Four 3 mm switch leads cross the ridge of a swinging aluminium gripper head, and they need a cover against chips and coolant. A fitter should be able to see chafed leads without removing it.

Datum is the centre of the ridge's flat top, which is 10.9 mm wide. A channel for the leads, up to 7 mm wide, is open along it. From both edges of the flat the gripper seats fall away at 45 degrees; nothing may stand above those two planes, or the grippers won't sit.

The head's side faces are 88 mm apart. Down to 13.5 mm below the datum the ridge's ends are set back 6 mm from them, and there the leads come down. Each side face has two M2.5 threads, 12 mm apart, 19 mm below the datum.

The head makes half a turn in 0.4 s. The cover carries no load but the leads' own spring. 300 a year.

One bent strip covers the channel and both sides without a joint for chips to enter. I choose clear PET sheet: the leads stay visible, and it bears coolant.

The seat planes set the thickness. A strip lying on the ridge may be 10.9 mm wide less twice its thickness. At 2 mm that leaves 6.9 mm, too narrow for the 7 mm channel. At 1 mm it leaves 8.9 mm, so I make the strip 8.6 mm wide. It laps the channel by 0.8 mm a side and stays 0.1 mm under the planes.

On each side the sheet widens into a cheek that follows the slopes, 48 mm across at the level of the screws, and covers the set-back where the leads come down, to within 1.6 mm of the slopes. It ends 26.5 mm below the ridge. Two 2.9 mm holes a side take the screws.

The bent sheet alone doesn't close the set-backs toward the slopes. Each is open there on both sides, 6 mm wide and 13.5 x 1.41 = 19 mm long, where the leads come in, and chips and coolant could follow them. So I fit four plugs of closed-cell nitrile foam with the hood, knife-cut from 8 mm sheet, which the 6 mm gap squeezes by a quarter. Each is 19 mm long, with both ends cut at 45 degrees to lie on the set-back's floor and under the strip. It is only 4 mm deep from the slope inward, so that the leads stay in sight between the plugs. Each is slit from one side for its lead. Once the hood is screwed on, the fitter slips the plug over the lead and presses it in behind the cheek, below the seat plane.

The blank is cut by laser, holes included, and bent hot over a form with a 1 mm inner radius. That needs no mould at 300 a year.

The part in CadQuery (millimetres):

```python
"""Cable hood. Z is up and the ridge runs along Y; the datum, the centre of the ridge's flat top, is at z = 61.
Four foam plugs, pressed in once it is on, close the set-backs toward the slopes; they are separate pieces."""

import cadquery as cq

CLEAR = {2: 2.2, 2.5: 2.9, 3: 3.4, 4: 4.5, 5: 5.5, 8: 9}  # ISO 273 clearance holes
HEAD_W = 96
CHEEK_W = 88
RIDGE = 61
HOOD_T, HOOD_BEND, HOOD_STRIP = 1, 1, 8.6
HOOD_CORNERS = [(24, 42), (17, 34.5)]
HOOD_SCREW_X, HOOD_SCREW_Z = 6, 42

half = [(HOOD_STRIP / 2, RIDGE - HOOD_BEND), *HOOD_CORNERS]
cheek = (
    cq.Workplane("XZ", origin=(0, -CHEEK_W / 2, 0))
    .polyline([(-x, z) for x, z in half] + half[::-1])
    .close()
    .pushPoints([(-HOOD_SCREW_X, HOOD_SCREW_Z), (HOOD_SCREW_X, HOOD_SCREW_Z)])
    .circle(CLEAR[2.5] / 2)
    .extrude(HOOD_T)
)

# The strip is the upper half of a flat ring with round ends
strip = (
    cq.Workplane("YZ", origin=(0, 0, RIDGE - HOOD_BEND))
    .slot2D(CHEEK_W + 2 * HOOD_T, 2 * (HOOD_BEND + HOOD_T))
    .slot2D(CHEEK_W, 2 * HOOD_BEND)
    .extrude(HOOD_STRIP / 2, both=True)
    .cut(cq.Workplane("XY").box(HEAD_W, HEAD_W, RIDGE - HOOD_BEND, centered=(True, True, False)))
)

hood = strip.union(cheek).union(cheek.mirror("XZ"))

result = hood
```
